- Closes the gear room behind a robot's forearm joint. It carries that joint's motor and one bearing of the hollow centre gear.
- Datum: the joint face, x = 0, with +x to the rear; y and z from the joint's axis. Millimetres.
- Housing: bore Ø148, open at its side to a pinion room Ø66 about y −96; M5 threads on Ø164 at ±21°, ±62°, ±103° and ±144° from +y, and at y −128, z ±32.
- Bearing 50×65×7: front at x −11. Behind it, a 40×52×7 seal on a Ø40 cable tube, which ends at x 4.5.
- Motor: axis y −96, face x 18, pilot Ø70, 4 M5 on Ø90. Its pinion, Ø57, passes through.
- Cable gland M32×1.5 on the axis, at x 20.
- Conduit bracket: M4 at y 68.5, z 9.2 and y 52.1, z −5.6. Grease plug M12×1.5. User's clamp: M5 at y −140, z ±15, x 10.
- Motor 3.4 kg, peak 7 N m. Grease inside, oil mist outside.
- Yearly need: 300.

The gears run well only if motor and centre gear keep their 96 mm distance, so both seats belong in this one piece. I choose ductile iron. It grows with heat much as the steel gears do; aluminium would open the distance by about 96 × 10⁻⁵ × 40 = 0.04 mm over 40 K.

The shape is a 10 mm plate with a motor pad at the side and a bearing boss in front. It is sand-cast without a core, parted at the plate's back, and machined from both sides. Only the two threads for the user's clamp are drilled and tapped from the pad's edge.

A 147.88 mm spigot centres it in the housing. It is screwed down metal to metal, so no gasket can shift the gears. A 1.5 mm O-ring in a 1.2 mm deep groove seals round both gear rooms. The pinion passes a 61 mm hole with 2 mm to spare. The motor's two outer screws run through the cover into the housing, and so hold the overhanging side as well.

The model, in build123d:

```python
"""Gear cover. The joint face, the brief's x = 0, lies at x = -132 here; y and z are the brief's."""

import math
from functools import cache
from typing import NamedTuple
from build123d import *

STOCK = 3  # most bores clear 1 more than this above their face; the casting itself has 2 to machine off, and 6 beside the spigot
DRAFT = 1.1  # degrees: cast walls lean by this from the parting
WIDE_SLIP = 0.12
FLOAT = 0.4  # end play of a gear or shaft, in one bearing's seat
J4_DRUM_REAR = -132
J4_MOTOR_SEAT = -114
J4_COVER_R, J4_COVER_THICK, J4_COVER_BOLT_R, J4_OPENING = 90, 10, 82, 148
J4_COVER_BACK = J4_DRUM_REAR + J4_COVER_THICK
J4_PINION_ROOM_R = 33
J4_COVER_GROOVE = (2.2, 1.2)
J4_GLAND_THREAD = 32
J4_GLAND_SEAT = -112
J4_BEARING = (50, 65, 7)
J4_SEAL = (40, 52, 7)


class Servo(NamedTuple):
    """An AC servo with brake and encoder. Its face lies on z = 0, the body above and the shaft below."""
    label: str
    grams: int
    frame: float
    flange: float
    body: float
    cap: float
    pilot: float
    pcd: float
    screw: int
    shaft: float
    shaft_length: float
    key: tuple
    end_screw: int
    brake: float  # N m
    flying_leads: bool = False


J4_MOTOR = Servo("AC servo motor 80 frame, 750 W, 2.39 N m, 5000 rpm max, 400 V", 3400, 80, 8, 160, 0, 70, 90, 5, 19, 35, (6, 6, 20), 5, 2.39)
J1_SPUR, J4_SPUR = (2, 30, 102), (1.5, 36, 92)  # module, pinion, wheel
J1_MOTOR_R, J4_MOTOR_R = (m * (a + b) / 2 for m, a, b in (J1_SPUR, J4_SPUR))
SCREW = {3: (5.5, 2.5, 0.5, 3.4, 6.5), 4: (7, 3, 0.7, 4.5, 8), 5: (8.5, 4, 0.8, 5.5, 10), 6: (10, 5, 1, 6.6, 11), 8: (13, 6, 1.25, 9, 15), 10: (16, 8, 1.5, 11, 18), 12: (18, 10, 1.75, 13.5, 20), 16: (24, 14, 2, 17.5, 26)}


def up(z, x=0, y=0):
    return Plane((x, y, z), (1, 0, 0), (0, 0, 1))


def near(y, x=0, z=0):
    """Faces -y, the motor's side; its axes are x and z."""
    return Plane((x, y, z), (1, 0, 0), (0, -1, 0))


def front(x, y=0, z=0):
    """Faces -x, to the front; its axes are -y and z."""
    return Plane((x, y, z), (0, -1, 0), (-1, 0, 0))


def rear(x, y=0, z=0):
    """Faces +x, to the rear; its axes are y and z."""
    return Plane((x, y, z), (0, 1, 0), (1, 0, 0))


def on(place, plane):
    return Plane(place * plane.location)


def polar(r, angle):
    return r * math.cos(math.radians(angle)), r * math.sin(math.radians(angle))


def ring(r, count, start=0):
    return [polar(r, start + 360 * k / count) for k in range(count)]


def outline(points):
    """A face through (u, v) corners. A third number rounds that corner; "arc" makes the point the middle of an arc."""
    edges, points = [], list(points)
    for k, point in enumerate(points):
        before, after = points[k - 1], points[(k + 1) % len(points)]
        if point[-1] == "arc":
            edges.append(Edge.make_three_point_arc(before[:2], point[:2], after[:2]))
        elif after[-1] != "arc":
            edges.append(Edge.make_line(point[:2], after[:2]))
    face = Face(Wire(edges))
    for point in points:
        if len(point) == 3 and point[2] != "arc":
            face = face.fillet_2d(point[2], [face.vertices().sort_by_distance(point[:2])[0]])
    return face if face.normal_at().Z > 0 else -face


def rounded(width, height, radius, u=0, v=0):
    return outline([(u + i * width / 2, v + j * height / 2, radius) for i, j in ((-1, -1), (1, -1), (1, 1), (-1, 1))])


def disc(d, u=0, v=0):
    return Face(Wire.make_circle(d / 2, up(0, u, v)))


def eared(face, points, d, radius):
    """A face with round ears at these points, blended into its edge."""
    whole = (face + [disc(d, u, v) for u, v in points]).face()
    on_ear = lambda v: any(abs(math.dist((v.X, v.Y), p) - d / 2) < 1e-4 for p in points)
    return whole.fillet_2d(radius, [v for v in whole.vertices() if on_ear(v) and face.outer_wire().distance_to(v) < 1e-4])


def lean(height):
    """How far a cast wall of this height leans."""
    return abs(height) * math.tan(math.radians(DRAFT))


def drafted(plane, sketch, height, angle=DRAFT, mode=Mode.ADD):
    """A prism whose walls lean in."""
    straight = Solid.extrude(sketch, (0, 0, height))
    walls = [face for face in straight.faces() if abs(face.normal_at().Z) < 0.5]
    add(plane.location * straight.draft(walls, Plane.XY, math.copysign(angle, height)), mode=mode)


def turned(profile, plane=Plane.XY, mode=Mode.ADD):
    """Revolves a profile of (radius, height) about a plane's normal, in the part that is being built."""
    revolve(plane * (Plane.XZ * outline(profile)), Axis(plane.origin, plane.z_dir), mode=mode)


def bosses(plane, points, d, height, mode=Mode.ADD):
    extrude([plane * disc(d, u, v) for u, v in points], amount=abs(height), dir=plane.z_dir * math.copysign(1, height), mode=mode)


class Cut(NamedTuple):
    """A machined feature. Its plane faces the tool; it goes depth below the plane and clears what stands up to above over it."""
    kind: str
    name: str
    plane: Plane
    at: tuple = ((0, 0),)
    d: float = 0
    depth: float = 0
    above: float = 0
    inner: float = 0
    lead: float = 0
    pitch: float = 0
    drill_depth: float = 0
    sketch: Face = None
    tool: float = 0


def bore(name, plane, d, depth=0, above=STOCK + 1, inner=0, lead=0, at=((0, 0),), tool=0):
    """A milled round seat or face; inner leaves a spigot standing, lead is the chamfer at its mouth."""
    return Cut("bore", name, plane, tuple(at), d, depth, above, inner, lead, tool=tool)


def pocket(name, plane, sketch, depth=0, above=STOCK + 1, tool=20):
    return Cut("pocket", name, plane, depth=depth, above=above, sketch=sketch, tool=tool)


def drilled(name, plane, at, d, depth, above=0):
    return Cut("drill", name, plane, tuple(at), d, depth, above)


def sunk(name, plane, at, d, depth=0, above=0):
    """A counterbore or spot face with a flat floor."""
    return Cut("sink", name, plane, tuple(at), d, depth, above)


def tapped(name, plane, at, d, depth, pitch=0):
    pitch = pitch or SCREW[d][2]
    return Cut("tap", name, plane, tuple(at), d, depth, pitch=pitch, drill_depth=depth + 2.5 * pitch)


def screw_seats(name, plane, at, d, grip, sink=0, above=0):
    """Clearance holes under heads that lie sink below the plane."""
    return [drilled(name, plane, at, SCREW[d][3], sink + grip + 1, above), *([sunk(name + " heads", plane, at, SCREW[d][4], sink, above)] if sink or above else [])]


def tap_drill(cut):
    return round(round((cut.d - cut.pitch) * 20) / 20, 2) if cut.kind == "tap" else cut.d - 0.2


def removed(cut):
    """The solids that a feature takes away."""
    if cut.sketch:
        return [Solid.extrude(cut.plane.offset(-cut.depth) * face, cut.plane.z_dir * (cut.depth + cut.above)) for face in cut.sketch.faces()]
    r, top, point = cut.d / 2, cut.above, math.tan(math.radians(20))
    if cut.kind == "drill":
        profile = [(0, top), (0, -cut.depth - r * point), (r, -cut.depth), (r, top)]
    elif cut.kind in ("tap", "ream"):
        core = tap_drill(cut) / 2
        unfinished = [(core, -cut.depth)] if cut.drill_depth != cut.depth else []
        profile = [(0, 0), (0, -cut.drill_depth - core * point), (core, -cut.drill_depth), *unfinished, (r, -cut.depth), (r, 0)]
    else:
        inner = cut.inner / 2
        mouth = [(r, -cut.lead), (r + cut.lead, 0)] if cut.lead else [(r, top)]
        profile = [(inner, top), (inner, -cut.depth), (r, -cut.depth), *mouth, *([(r + cut.lead, top)] if cut.lead and top else [])]
    shape = Solid.revolve(Plane.XZ * outline(profile), 360, Axis.Z)
    return [cut.plane.location * Pos(u, v) * shape for u, v in cut.at]


def machine(cuts):
    """Takes the features out of the part that is being built."""
    for cut in cuts:
        add(removed(cut), mode=Mode.SUBTRACT, clean=False)


def motor_bolts(motor):
    return ring(motor.pcd / 2, 4, 45)


J4_MOTOR_ON = rear(J4_MOTOR_SEAT, -J4_MOTOR_R).rotated((90, 0, 0))
CONDUIT_BRACKET_ON = on(Rot(-48, 0, 0), rear(J4_COVER_BACK, 22, 46))
J4_DRAIN_ON = rear(J4_COVER_BACK, 12, -54)
J4_COVER_SCREWS = [polar(J4_COVER_BOLT_R, way * a) for way in (-1, 1) for a in (21, 62, 103, 144)]
J4_LOBE_SCREWS = [(u - J4_MOTOR_R, v) for u, v in motor_bolts(J4_MOTOR) if u < 0]  # the motor's outer two screws go through the cover into the housing
J4_INNER_SCREWS = [(u, v) for u, v in motor_bolts(J4_MOTOR) if v < 0]
J4_REAR_BEARING_AT, GEAR_COVER_PARTING = -143, J4_COVER_BACK
CONDUIT_BRACKET_SCREWS = [(17, -11), (17, 11)]


@cache
def gear_cover_casting():
    with BuildPart() as part:
        x, boss = GEAR_COVER_PARTING, J4_REAR_BEARING_AT - 2
        turned([(23.5, boss), (40, boss), (41, J4_DRUM_REAR - 1, 2), (J4_OPENING / 2 - 8, J4_DRUM_REAR - 1, 2), (J4_OPENING / 2 - 7, J4_DRUM_REAR - 6), (J4_COVER_R - lean(16), J4_DRUM_REAR - 6), (J4_COVER_R, x),
                (J4_COVER_R - 0.1, J4_COVER_BACK + 2), (23, J4_COVER_BACK + 2), (22.5, J4_GLAND_SEAT + 2), (13, J4_GLAND_SEAT + 2), (12.5, x), (13, J4_DRUM_REAR + 4), (23, J4_DRUM_REAR + 4)], rear(0))
        for end in (J4_DRUM_REAR - 2, J4_MOTOR_SEAT + 2):
            drafted(rear(x, -J4_MOTOR_R), rounded(82, 84, 8), end - x)
        bosses(near(-J4_MOTOR_R - 34), [(x, v) for v in (-15, 15)], 15, 10)
        turned([(0, -20), (24.5, -20), (24, 0), (24.5, 20), (0, 20)], rear(x, -J4_MOTOR_R), Mode.SUBTRACT)
    return part.part


def cover_cord(grow=0):
    """The line of the gear cover's O-ring round both rooms, seen from the front"""
    return eared(disc(J4_OPENING + 5.6 + 2 * grow), [(J4_MOTOR_R, 0)], 2 * (J4_PINION_ROOM_R + 5 + grow), 6 - grow)


def gear_cover_cuts():
    """The cover is screwed down metal to metal."""
    face, back, (width, depth) = front(J4_DRUM_REAR), rear(J4_COVER_BACK), J4_COVER_GROOVE
    return [
        bore("joint face", face, 310, above=8, inner=J4_OPENING - WIDE_SLIP),
        pocket("O-ring groove", face, cover_cord(width / 2) - cover_cord(-width / 2), depth, 0, 2),
        bore("bearing boss", front(J4_REAR_BEARING_AT), 84),
        bore("centre gear bearing", front(J4_REAR_BEARING_AT), J4_BEARING[1], J4_BEARING[2] + FLOAT, lead=0.5),
        bore("bearing relief", front(J4_REAR_BEARING_AT + J4_BEARING[2]), J4_BEARING[1] - 5, 2),
        bore("cable tube seal", front(J4_REAR_BEARING_AT + J4_BEARING[2] + 2), J4_SEAL[1], J4_SEAL[2] + 1, lead=0.5),
        bore("pinion way", front(J4_DRUM_REAR, -J4_MOTOR_R), 61, J4_MOTOR_SEAT - J4_DRUM_REAR, above=7),
        pocket("back face", back, outline([(-54, -105, 9), (105, -105, 9), (105, 105, 9), (-54, 105, 9)]) - disc(48), above=11, tool=16),
        bore("gland seat", rear(J4_GLAND_SEAT), 50),
        bore("gland way", rear(J4_GLAND_SEAT), J4_GLAND_THREAD - 1.5, 15, above=0),
        Cut("thread", "gland", rear(J4_GLAND_SEAT), d=J4_GLAND_THREAD, depth=17.5, pitch=1.5),
        bore("J4 motor face", J4_MOTOR_ON, 124),
        bore("J4 motor pilot", J4_MOTOR_ON, J4_MOTOR.pilot, 4, lead=0.5),
        tapped("J4 motor screws", J4_MOTOR_ON, J4_INNER_SCREWS, J4_MOTOR.screw, 11),
        *screw_seats("lobe screws", rear(J4_MOTOR_SEAT), J4_LOBE_SCREWS, 5, J4_MOTOR_SEAT - J4_DRUM_REAR),
        *screw_seats("cover screws", back, J4_COVER_SCREWS, 5, J4_COVER_THICK, above=3),
        tapped("conduit bracket", CONDUIT_BRACKET_ON, CONDUIT_BRACKET_SCREWS, 4, 6.5),
        tapped("drain", J4_DRAIN_ON, [(0, 0)], 12, J4_COVER_THICK + 4.5, 1.5),
        tapped("clamp bosses", near(-J4_MOTOR_R - 44), [(GEAR_COVER_PARTING, v) for v in (-15, 15)], 5, 5),
    ]


with BuildPart() as part:
    add(gear_cover_casting())
    machine(gear_cover_cuts())

result = part.part
```
